We need the large spur gear in the first-axis drive of a heavy robot. It turns a hollow hub and is driven by a 22-tooth pinion of module 2.5, with the axes 165 mm apart and a ratio of 5.

Take the top face of the hub's flange as zero. The flange is 160 across and 12 thick, with six M8 threads on a 140 circle. Above it the hub is 118 across. The pinion's teeth run from -8 to +20. Other parts lie at -15 below and +24 above.

Peak torque on the gear is 375 N m, at up to 600 rpm, in grease and in both directions. Backlash of 0.2 mm is acceptable. 3,000 a year.

A ratio of 5 at 165 mm gives 110 teeth and a tip diameter of 280. The peak tooth force is 375 / 0.1375 = 2,730 N. On a 24 mm face that bends the gear's teeth with about 100 MPa, which is modest for tempered 42CrMo4. The face lies 2 mm inside the pinion's at each end, so small height errors cost no contact.

The blank is turned, then hobbed. Only the teeth are induction-hardened: the web stays cold, and the 118 bore keeps its roundness before it is ground.

The middle is a 10 mm web with a recess on each side, both 166 across. The lower one, 6 deep, drops over the hub's flange. The upper one, 8 deep, hides the M8 heads, so nothing stands above the gear's top face at +18.

The model, in FreeCAD:

```python
"""J1 gear. z = 0 is its lower face, 6 below the top face of the hub's flange."""

import math
import FreeCAD as App
import Part
from FreeCAD import Vector


def polar(radius, angle):
    return radius * math.cos(math.radians(angle)), radius * math.sin(math.radians(angle))


def ring(pcd, count):
    """Spots on a bolt circle."""
    return [polar(pcd / 2, 360 * k / count) for k in range(count)]


BACKLASH = 0.04
MODULE = 2.5
TEETH = 110
WIDTH = 24
TIP = MODULE * (TEETH + 2)
INSIDE = [(166, 6), (118, 10), (166, 8)]  # diameter, length
EDGE = 0.5
CLEARANCE = 9  # M8
BOLTS = ring(140, 6)


def steps(sizes):
    """The corners (radius, z) of stepped diameters."""
    points, z = [], 0
    for d, length in sizes:
        points += [(d / 2, z), (d / 2, z + length)]
        z += length
    return points


def section(outside, inside, edge):
    """Half the section of a turned piece, up the outside and down the inside, with its outer corners chamfered."""
    sharp = [Vector(r, 0, z) for r, z in steps(outside) + steps(inside)[::-1]]
    points = []
    for a, b, c in zip(sharp[-1:] + sharp, sharp, sharp[1:] + sharp[:1]):
        if (b - a).cross(c - b).y < 0:
            points += [b + (a - b).normalize() * edge, b + (c - b).normalize() * edge]
        else:
            points.append(b)
    return Part.Face(Part.makePolygon(points + points[:1]))


def flank(module, teeth, backlash, depths=(1.25, 1)):
    """An involute flank from root to tip: radius, and degrees from the tooth's middle."""
    pitch, pressure = module * teeth / 2, math.radians(20)
    base, root, tip = pitch * math.cos(pressure), pitch - depths[0] * module, pitch + depths[1] * module

    def half(radius):
        slope = math.acos(base / radius)
        return math.degrees((math.pi / 2 * module - backlash) / (2 * pitch) + math.tan(pressure) - pressure - math.tan(slope) + slope)

    return [(r, half(r)) for r in (root, (root + tip) / 2, tip)]


def tooth_gaps(module, teeth, backlash, start, end):
    """The gaps between the teeth."""
    side, pitch, overrun = flank(module, teeth, backlash, (1.25, 1.05)), 360 / teeth, 0.2
    z = start - overrun
    lower = [Vector(*polar(r, a), z) for r, a in side]
    upper = [Vector(*polar(r, pitch - a), z) for r, a in side]
    peak = Vector(*polar(side[-1][0] + 1, pitch / 2), z)
    outline = Part.Wire([
        Part.Arc(*lower).toShape(),
        Part.LineSegment(lower[-1], peak).toShape(),
        Part.LineSegment(peak, upper[-1]).toShape(),
        Part.Arc(*upper[::-1]).toShape(),
        Part.LineSegment(upper[0], lower[0]).toShape(),
    ])
    gap = Part.Face(outline).extrude(Vector(0, 0, end - start + 2 * overrun))
    return [gap.rotated(Vector(0, 0, 0), Vector(0, 0, 1), k * pitch) for k in range(teeth)]


gear = section([(TIP, WIDTH)], INSIDE, EDGE).revolve(Vector(0, 0, 0), Vector(0, 0, 1), 360)
# The seam lies in a gap, so that every tooth's tip is one face
gear.rotate(Vector(0, 0, 0), Vector(0, 0, 1), 180 / TEETH)

web_start, web = INSIDE[0][1], INSIDE[1][1]
gear = gear.cut([Part.makeCylinder(CLEARANCE / 2, web + 1, Vector(x, y, web_start - 0.5)) for x, y in BOLTS])
gear = gear.cut(tooth_gaps(MODULE, TEETH, BACKLASH * MODULE, 0, WIDTH))

result = gear
Part.show(result)
```
